Under the tipping platform of a laboratory shaker stands a universal joint, with the drive below. Spilled buffer and 70% ethanol must not get in, so the gap between deck and platform has to be closed. Heights count from the deck's upper face. The deck has an 80 mm hole, and a 3 mm steel ring, 96 mm outside and 80 inside, holds the cover's foot down with four M3 screws from below on an 87 mm circle. The platform's underside lies at 82.2 mm. A 76 mm carrier ends 1.5 mm under it, with four 9 mm bosses between them on a 58 mm circle, each rising from a land 12.6 mm across and 0.3 mm high; both circles start at 45°. The carrier must pass through the foot at assembly. The platform tips 21° every way about a point 56.7 mm up, for 72 hours at 30 waves a minute. Neighbours begin 69 mm out. 2,000 a year, 4 to 50 °C.

A gap that tips 21° every way can't be sealed by a rigid collar, so I use a closed bellows. EPDM takes water and ethanol, and at 40 Shore A with a 1.5 mm wall it bends easily.

At its 56.5 mm outer radius the height changes from 82 mm to 60 on the low side and 101 on the high side. Four folds at 20 mm pitch share this, up to 5.5 mm each, and the crests, rounded at 4.2 mm radius, stay apart. At level the roots leave 5.5 mm round the carrier.

The top is a closed 1.5 mm sheet that serves as the gasket under the platform; only the four bosses pass through it, and the land round each squeezes it by 0.3 mm. The foot turns inward, so ring and screws are inside, and a 0.3 mm bead seals on the deck outside the screw circle. Its 80 mm bore lets the carrier through.

It is moulded round a core 110 mm across, which leaves through the foot; the rubber stretches 38% there.

The model, in build123d:

```python
"""Bellows."""

from math import acos, atan2, cos, hypot, sin
from build123d import *

UP = (Align.CENTER, Align.CENTER, Align.MIN)
M3_CLEAR = 3.4
TOP_Z = 74
DECK_T = 1.5
DECK_SINK = 1.2
DECK_UNDER = TOP_Z - DECK_SINK
DECK_Z = DECK_UNDER + DECK_T
DECK_HOLE = 80
PIVOT_Z, TRAY_Z = 131, 25.5  # the tipping point above the bench, as TOP_Z is, and the platform's underside above that point
TRAY_PCD = 58
TRAY_BOSS = 9
BELLOWS_CREST, BELLOWS_ROOT, BELLOWS_WALL, BELLOWS_PITCH, BELLOWS_H = 56.5, 45, 1.5, 20, PIVOT_Z + TRAY_Z - DECK_Z
SQUEEZE = 0.3
RING_D = 96
RING_PCD = 87
CARRIER_R = 38


def four(pcd):
    return [Vector(pcd / 2, 0).rotate(Axis.Z, 45 + 90 * k) for k in range(4)]


def folds(crest, root, crest_r, root_r, first, pitch, count):
    """Ring folds as arcs in (r, z), each by its start, apex and end; straight flanks join them."""
    across = crest - crest_r - root - root_r
    a = atan2(pitch / 2, -across) - acos((crest_r + root_r) / hypot(across, pitch / 2))
    turns = [(*((root, -root_r) if k % 2 else (crest, crest_r)), first + k * pitch / 2) for k in range(2 * count - 1)]
    return [[(apex - r + r * cos(a), z - abs(r) * sin(a)), (apex, z), (apex - r + r * cos(a), z + abs(r) * sin(a))] for apex, r, z in turns]


def draw_folds(arcs):
    for arc in arcs:
        ThreePointArc(*arc)
    for below, above in zip(arcs, arcs[1:]):
        Line(below[-1], above[0])
    return arcs[0][0], arcs[-1][-1]


skins = [folds(BELLOWS_CREST - t, BELLOWS_ROOT - t, 4.2 - t, 1.5 + t, 9, BELLOWS_PITCH, 4) for t in (0, BELLOWS_WALL)]
hole, foot, under = DECK_HOLE / 2, RING_D / 2, BELLOWS_H - BELLOWS_WALL
with BuildPart() as bellows:
    with BuildSketch(Plane.XZ):
        with BuildLine():
            outer, inner = map(draw_folds, skins)
            Polyline(outer[-1], (CARRIER_R + 1, BELLOWS_H), (0, BELLOWS_H), (0, under), (CARRIER_R + 0.5, under), inner[-1])  # its closed top is the gasket under the tray
            Polyline(outer[0], (foot + 1.1, 0), (foot, 0), (foot - SQUEEZE, -SQUEEZE), (foot - 2 + SQUEEZE, -SQUEEZE), (foot - 2, 0), (hole, 0),
                     (hole, BELLOWS_WALL), (foot + 0.5, BELLOWS_WALL), inner[0])  # a flange with a bead that seals on the deck
        make_face()
    revolve(axis=Axis.Z)
    for d, pcd, z in ((M3_CLEAR, RING_PCD, 0), (TRAY_BOSS + 0.2, TRAY_PCD, under)):
        with Locations((0, 0, z)), Locations(*four(pcd)):
            Cylinder(d / 2, BELLOWS_WALL, align=UP, mode=Mode.SUBTRACT)

result = bellows.part
```
